When an indoor toy quadcopter drifts into a wall, this piece has to meet the wall before the propeller does. Take the motor shaft as the axis and heights from the floor: the propeller sweeps a 37 mm circle, with its blades between 46 and 49 mm up; the motor's housing is a cone of 5.43 mm radius at height 35.4 mm, narrowing upward at 5.8 degrees; and on the craft's diagonal, 6.7 mm outside the shaft, a lug with its top at 35.4 mm has a 1.5 mm hole, which widens to 1.7 mm below 33 mm and ends at 31.4 mm. The guard may reach 31 mm from the shaft toward either side of the craft, must take 1 N pushed level at any point of its edge, and must be replaceable by hand. Yearly need: 800,000.

A band at blade height does the guarding: 0.9 x 2.4 mm in section, on a 24.9 mm radius, 5.9 mm clear of the blade tips. It spans 87 degrees about the diagonal, so its ends reach the craft's widest points, where a flat wall touches.

Three struts carry it from below the blades. If one strut took the full 1 N, it would see 1 x 8.2 / 0.42 mm³ = 20 MPa, half of what ABS bears. They are slender to save weight, and a real crash will break them.

At the root a saddle wraps 104 degrees of the cone and leans on it, so the peg is bent less. It still has to keep the root from tipping: if the saddle bears near the cone's top, 37 mm up, and the peg halfway down its tight hole, at 34.2 mm, a push of 1 N loads the peg sideways with 1 x 9.5 / 2.8 = 3.4 N and bends it to 3.4 x 1.2 / 0.31 mm³ = 13 MPa, a third of what ABS bears. The peg is hexagonal, 1.66 mm over its corners: only the corners are crushed in the 1.5 mm hole, and the flats leave room for the plastic, which spares the lug from bursting.

It is one ABS injection moulding, gated in the middle of the band.

CAD program (CadQuery, mm):

```python
"""Propeller guard. Built round its motor's axis, x pointing outward."""

import math
import cadquery as cq

DRAFT = 1
LUG_AT, LUG_R, LUG_BOTTOM, LUG_TOP = 6.7, 1.7, 31.4, 35.4
PEG_D, PEG_OUT = 1.5, 0.8
PEG_CRUSH = 0.08
GUARD_R, GUARD_Z, GUARD_BAND, GUARD_ANGLE, GUARD_END_R = 24.9, 46.5, (0.9, 2.4), 42, 1.3
STRUT = [(5.9, 36.7, 1.2, 0.8), (8.5, 36.9, 1.1, 0.68), (11.5, 37.7, 1, 0.6), (16, 39.7, 0.88, 0.6), (20.5, 42.4, 0.75, 0.6), (23.2, 44.6, 0.66, 0.6), (GUARD_R, 46.2, 0.62, 0.6)]
SADDLE_R, SADDLE_LEAN, SADDLE_WALL, SADDLE_ANGLE, SADDLE_TOP = 5.48, 5.8, 1.1, 52, 37.9


def lean(height, angle=DRAFT):
    return height * math.tan(math.radians(angle))


def even(rows, count):
    """Rows at even steps, on curves through the given ones that never overshoot, so that a loft doesn't bulge."""
    steps = [math.sqrt(math.dist(a, b)) for a, b in zip(rows, rows[1:])]
    rates = [[(v - u) / h for u, v in zip(a, b)] for a, b, h in zip(rows, rows[1:], steps)]
    slopes = [rates[0], *([2 * p * q / (p + q) if p * q > 0 else 0 for p, q in zip(a, b)] for a, b in zip(rates, rates[1:])), rates[-1]]
    out = []
    for i in range(count):
        s, k = i * sum(steps) / (count - 1), 0
        while k < len(steps) - 1 and s > steps[k]:
            s, k = s - steps[k], k + 1
        t, h = s / steps[k], steps[k]
        out.append([(1 + 2 * t) * (1 - t) ** 2 * a + t * (1 - t) ** 2 * h * p + t * t * (3 - 2 * t) * b + t * t * (t - 1) * h * q
                    for a, b, p, q in zip(rows[k], rows[k + 1], slopes[k], slopes[k + 1])])
    return out


def guard_strut():
    rows = even(STRUT, 14)
    sections = []
    for k, (radius, z, half_depth, half_width) in enumerate(rows):
        before, after = rows[max(k - 1, 0)], rows[min(k + 1, len(rows) - 1)]
        steep = math.hypot(1, (after[1] - before[1]) / (after[0] - before[0]))
        sections.append(cq.Wire.makeEllipse(
            half_depth * steep + 0.02, half_width,
            cq.Vector(radius, 0, z), cq.Vector(1, 0, 0), cq.Vector(0, 0, 1)))
    return cq.Workplane(obj=cq.Solid.makeLoft(sections))


hub = (
    cq.Workplane("XY", origin=(LUG_AT, 0, LUG_TOP))
    .circle(LUG_R)
    .extrude(SADDLE_TOP - LUG_TOP)
    .faces(">Z").edges().fillet(0.7)
)

corner_plane = cq.Workplane("YZ", origin=(GUARD_R, 0, GUARD_Z + GUARD_BAND[1] / 2 + 0.03))
corner = (
    corner_plane
    .moveTo(-GUARD_END_R, -GUARD_END_R)
    .rect(GUARD_END_R + 0.3, GUARD_END_R + 0.3, centered=False)
    .extrude(GUARD_BAND[0], both=True)
    .cut(
        cq.Workplane("YZ", origin=(GUARD_R, 0, GUARD_Z + GUARD_BAND[1] / 2 + 0.03))
        .moveTo(0.03 - GUARD_END_R, -GUARD_END_R)
        .circle(GUARD_END_R)
        .extrude(2 * GUARD_BAND[0], both=True)
    )
)

end = GUARD_ANGLE + 1.6
band = (
    cq.Sketch()
    .push([(GUARD_R, GUARD_Z)])
    .rect(*GUARD_BAND)
    .reset()
    .vertices()
    .fillet(0.3)
)
ends = corner.rotate((0, 0, 0), (0, 0, 1), end)
part = (
    cq.Workplane("XZ")
    .placeSketch(band)
    .revolve(2 * end, (0, 0, 0), (0, 1, 0))
    .rotate((0, 0, 0), (0, 0, 1), -end)
    .cut(ends)
    .cut(ends.mirror("XZ"))
)

saddle_out, saddle_in, saddle_top = SADDLE_R + SADDLE_WALL, SADDLE_R - 0.5, SADDLE_TOP + 0.2
saddle = (
    cq.Workplane("XZ")
    .polyline([
        (saddle_in, LUG_TOP),
        (saddle_out, LUG_TOP),
        (saddle_out, saddle_top - 0.4),
        (saddle_out - 0.4, saddle_top),
        (saddle_in, saddle_top),
    ])
    .close()
    .revolve(2 * SADDLE_ANGLE, (0, 0, 0), (0, 1, 0))
    .rotate((0, 0, 0), (0, 0, 1), -SADDLE_ANGLE)
)
motor = cq.Solid.makeCone(SADDLE_R, SADDLE_R - lean(4, SADDLE_LEAN), 4, cq.Vector(0, 0, LUG_TOP))
part = part.union(saddle.union(hub).cut(cq.Workplane(obj=motor)))

strut = guard_strut()
for angle in (-GUARD_ANGLE, 0, GUARD_ANGLE):
    part = part.union(strut.rotate((0, 0, 0), (0, 0, 1), angle))

peg = (
    cq.Workplane("XY", origin=(LUG_AT, 0, LUG_TOP))
    .workplane(invert=True)
    .polygon(6, PEG_D + 2 * PEG_CRUSH)
    .extrude(LUG_TOP - LUG_BOTTOM + PEG_OUT, taper=0.55)
)
part = part.union(peg).faces("<Z").edges().chamfer(0.3)

result = part
```
